- A terminal on the side of a robot's upper arm, where the user plugs in twelve 24 V signals and air at 8 bar.
- It mounts on a flat plate with two M5 nuts, one 91 mm above the other. Datum: the lower nut, on the plate's face.
- All connectors sit 20 mm off the plate:
  - rear: signal inlet, thread M16 × 1.5, 18 mm up
  - front: user's socket, M20 × 1.5, 64 mm up, hexagon 25 mm across flats
  - air fittings M12 × 1.5, front and rear, 13 mm below the datum
- Wires about 65 mm long join inlet and socket inside.
- Welding spatter, dust, knocks and plugs pulled sideways.
- 1,200 a year.

Four threads on two opposite faces, one of the lines under pressure, and hard knocks all favour a solid block. It is milled from 6061-T6, 42 × 122 × 40 mm, and painted.

The air needs no hose inside. A 6 mm bore runs straight through the solid lower end from one M12 thread to the other, so there is no inner joint to leak. It passes 7 mm below the lower mounting screw.

Above it a pocket, 32 × 78 mm and 36 mm deep, opens toward the plate, which closes it. The wires can be fitted from that side before mounting. End walls of 5 mm give the M16 and M20 threads just over three turns, and the outer wall is 4 mm.

The two M5 screws pass through solid metal above and below the pocket, so tightening them cannot bend a wall. Their heads are sunk 5.5 mm, out of the spatter's way.

The part in OpenSCAD (millimetres):

```openscad
// User box. The plate's face is z = 0, X points to the rear and Y up; the lower nut is at x = -191, y = 48.

$fn = 96;
eps = 0.1;

user_box_depth = 40;
user_box_ends = [-212, -170];
user_box_screws = [[-191, 139], [-191, 48]];
// in Y, where the lower nut is at 48
user_air_at = 35;
user_inlet_at = 66;
user_socket_at = 112;
port_height = 20;
drill_point = 140;

module oblong(x0, x1, y0, y1, r) {
    translate([x0 + r, y0 + r])
        offset(r = r)
            square([x1 - x0 - 2 * r, y1 - y0 - 2 * r]);
}

// Holes go down along -z from their top at the origin.
module drill(d, depth) {
    rotate_extrude()
        polygon([
            [0, -depth - d / 2 / tan(drill_point / 2)],
            [d / 2, -depth],
            [d / 2, eps],
            [0, eps]
        ]);
}

// milled, with a flat floor
module sink(d, depth) {
    translate([0, 0, -depth])
        cylinder(d = d, h = depth + eps);
}

module tap(d, depth, pitch) {
    drill(d - pitch, depth + 1.5 * pitch + 0.2);
    sink(d, depth);
}

module rear(y) {
    translate([user_box_ends[1], y, port_height])
        rotate([0, 90, 0])
            children();
}

module front(y) {
    translate([user_box_ends[0], y, port_height])
        rotate([0, -90, 0])
            children();
}

difference() {
    linear_extrude(user_box_depth)
        oblong(user_box_ends[0], user_box_ends[1], 24, 146, 4);

    translate([0, 0, -eps])
        linear_extrude(user_box_depth - 4 + eps)
            oblong(-207, -175, 54, 132, 7);

    for (p = user_box_screws)
        translate([p[0], p[1], user_box_depth]) {
            drill(5.5, user_box_depth + 1);
            sink(9.5, 5.5);
        }

    rear(user_inlet_at) tap(16, 9, 1.5);
    rear(user_air_at) {
        drill(6, 43);
        tap(12, 12, 1.5);
    }

    front(user_socket_at) tap(20, 9, 1.5);
    front(user_air_at) tap(12, 12, 1.5);
}
```
